Drive reaches a cat toy's axle through a right-angle gear pair, of which this is the driven wheel, and it should give as much reduction as its room allows. The driver is an upright pinion with 10 teeth of module 0.5, 20° pressure angle and 3.08 mm tip radius, whose axis crosses the axle's and whose teeth lie 2.8 to 7.8 mm from the axle's axis. Along the 2 mm axle, counted from the pinion's axis, a shoulder at 1.3 mm sets the wheel's place and a bearing cheek stands at 6.95; a cover lies 5.15 mm below the axle's axis, the torque may reach 43 mN m when the motor stalls, and 100,000 wheels are wanted yearly.

A face gear suits this room: a disc beside the pinion, with its teeth pointing sideways. The disc's rim stands 0.95 mm outside the pitch circle. Sixteen teeth give a rim radius of 4.95 mm, and seventeen would give 5.2 and touch the cover, so the ratio is 1.6.

The teeth are 1.05 mm high and 0.9 long. Outward they grow wider at the root and narrower at the tip, as a face gear's must. At stall each sees at most 43/4 = 10.8 N, or 6 × 10.8 × 1.05/(0.9 × 1.4²) = 39 MPa at the root. Acetal bears that and runs well against the pinion, and the teeth draw straight out of an injection mould.

The 1.95 mm bore runs along the axle for 4.85 mm, from the shoulder to 0.8 short of the cheek. That gap leaves room for the gate's mark.

CAD program (CadQuery, mm):

```python
"""Axle crown."""

import math
import cadquery as cq

DRAFT = 0.7
LEAN = math.tan(math.radians(DRAFT))
GATE_ROOM = 0.8  # kept free in front of a gate, whose vestige stands up to 0.5 proud
LEAD = 0.3  # lead-in of bores and spigots
PRESS_BORE = 1.95
CHEEK_X = 7.6
CHEEK_T = 1.3
MODULE = 0.5
PINION_TEETH = 10
AXLE_TEETH = 16
PINION_R = MODULE * PINION_TEETH / 2
CROWN_TOOTH = ((-0.1, 1.05, 0.46), (0.2, 1.4, 0.43), (0.8, 1.62, 0.24))  # past the pitch circle, root width, tip width
CROWN_TIP, CROWN_ROOT, CROWN_BACK, CROWN_RIM = PINION_R - 0.3, PINION_R + 0.75, 4.4, 0.95
GEAR_LOW = 1.3


def crown_teeth(teeth):
    """Face teeth that point down at a pinion whose axis lies at z = 0; one tooth points along x."""
    pitch = MODULE * teeth / 2
    sections = []
    for past, root, tip in CROWN_TOOTH:
        x = pitch + past
        corners = [
            (x, -root / 2, CROWN_ROOT),
            (x, -tip / 2, CROWN_TIP),
            (x, tip / 2, CROWN_TIP),
            (x, root / 2, CROWN_ROOT),
        ]
        sections.append(cq.Wire.makePolygon([cq.Vector(*p) for p in corners], close=True))
    tooth = cq.Solid.makeLoft(sections, True)
    return cq.Workplane("XY").polarArray(0, 0, 360, teeth).eachpoint(lambda loc: tooth.moved(loc))


end = CHEEK_X - CHEEK_T / 2 - GATE_ROOM
rim = MODULE * AXLE_TEETH / 2 + CROWN_RIM
bore = PRESS_BORE / 2
upper, lower = 4.4 / 2, 4.2 / 2  # drafted round posts, at their tips

wheel = (
    cq.Workplane("XZ")
    .polyline(
        [
            (bore + LEAD, GEAR_LOW),
            (lower, GEAR_LOW),
            (lower + LEAN * (CROWN_ROOT - GEAR_LOW), CROWN_ROOT),
            (rim, CROWN_ROOT),
            (rim, CROWN_BACK),
            (upper + LEAN * (end - CROWN_BACK), CROWN_BACK),
            (upper, end),
            (bore, end),
            (bore, GEAR_LOW + LEAD),
        ]
    )
    .close()
    .revolve(360, (0, 0, 0), (0, 1, 0))
    .union(crown_teeth(AXLE_TEETH))
)

result = wheel
```
